- Job: carry the nose of a toy robot that steers by the speed difference of two wheels. The nose sits 31 mm ahead of their axle, so it rolls when driving and is dragged sideways when the robot turns on the spot.
- Datum: the middle of a fixed steel pin, 2 mm in diameter, lying across the robot 5 mm above the ground.
- Two lugs hold the pin, with their inner faces 4.3 mm either side of the datum.
- The well round the part is 8.4 mm wide, but opens to 19.4 mm for the lugs, from 3.65 mm ahead of the pin's axis to 3.65 mm behind it. Its walls are 5.5 mm ahead and behind, and its roof 5.6 mm above the pin's axis.
- Speed up to 0.39 m/s, about 750 rpm. Load up to 3.6 N.
- Indoor floors, dust and hair, no upkeep.
- One per robot, 60,000 a year.

With the pin 5 mm above the ground, the rolling diameter is 10 mm. A plain cylinder would scrub on its edges each time the robot turns, so this is a 10 mm ball cut off to 8 mm long. It touches the floor at its crown and slips sideways there.

The length leaves 0.3 mm to the lug at each end; the flat ends are 6 mm across, and the well is wider there. Acetal runs on the steel pin without grease, and slides on the floor as well.

The part is moulded with its parting line at the crown and a core pin from each end. The bore is therefore narrowest in the middle, 2.14 mm, and opens to about 2.2 at the ends. The 0.14 mm of play lets it turn freely on the 2 mm pin. Both mouths have a 0.3 mm chamfer for threading the pin.

CAD program (CadQuery, mm):

```python
"""Roller. Crowned, so that it slides sideways when the robot turns on the spot. The origin is the middle of the pin, and z lies along the pin, across the robot."""

from math import radians, sqrt, tan
import cadquery as cq

RIB_DRAFT = 0.6  # on ribs, bosses and bores
LEAD_IN = 0.3  # chamfer on what is put into or onto something
PIN_D = 2
RUNNING_PLAY = 0.14
ROLLER_D = 10
ROLLER_L = 8

# A bore that two core pins form: narrowest where they meet, and wider toward both mouths.
waist_r = (PIN_D + RUNNING_PLAY) / 2
mouth_r = waist_r + ROLLER_L / 2 * tan(radians(RIB_DRAFT))
end_r = sqrt((ROLLER_D / 2) ** 2 - (ROLLER_L / 2) ** 2)

roller = (
    cq.Workplane("XZ")
    .moveTo(waist_r, 0)
    .lineTo(mouth_r, -ROLLER_L / 2)
    .lineTo(end_r, -ROLLER_L / 2)
    .threePointArc((ROLLER_D / 2, 0), (end_r, ROLLER_L / 2))
    .lineTo(mouth_r, ROLLER_L / 2)
    .close()
    .revolve(360, (0, 0), (0, 1))
    .faces("|Z")
    .edges(cq.selectors.RadiusNthSelector(0))
    .chamfer(LEAD_IN)
)

result = roller
```
